Two extraction hoses connect to the rear of a soldering robot, each on a spigot fixed in a stainless sheet. Design the spigot.

Measure from the sheet's rear face, outward. The sheet is 1.5 mm thick and has a round hole of 76.2 mm. The hose has a 76 mm bore and a plain cuff, which starts 2 mm from the sheet and ends at 28 mm. A worm-drive clip, 9 mm wide, closes round the cuff between 10 and 19 mm.

The spigot must not stand out on the sheet's front side, where an operator wipes off flux. Air flows through it with a slight vacuum, so keep the bore as open as you can. Someone will tug at the hose now and then; allow 50 N. Two per machine makes 400 a year.

A hose of 76 mm bore wants a 76 mm spigot, and stainless tube is stocked close to that size, at 76.1 mm and at 76.2 mm (3 inch). The cuff stretches over either. So this is a sawn length of tube with tumbled edges, and no forming is needed.

The wall is 1.5 mm, the same as the sheet, which makes the two easy to weld. It leaves a 73 mm bore. I choose stainless steel 304 to match the sheet and withstand flux.

The tube is 26.5 mm long. It passes through the sheet's thickness and ends flush in front, then stands out 25 mm behind. The cuff covers 23 mm of that. The clip's band ends at 19 mm, so 6 mm of tube remains beyond it and the clip always squeezes the cuff against metal.

Round a tube of exactly 76 mm, the 76.2 mm hole leaves 0.1 mm all round, close enough for the hole to centre the tube for welding. Stock tube may not go in: a tolerance of half a percent takes 76.1 mm to 76.5 mm, and 3 inch tube fills the hole at its nominal size. So measure the tube before the sheet is cut, and make the hole 0.2 mm larger than the tube's widest diameter.

The part in CadQuery (millimetres):

```python
"""Fume collar."""

import cadquery as cq

SHEET = 1.5
PORT_D = 76

result = (
    cq.Workplane("XY", origin=(0, 0, -SHEET))
    .circle(PORT_D / 2)
    .circle((PORT_D - 3) / 2)
    .extrude(25 + SHEET)
)
```
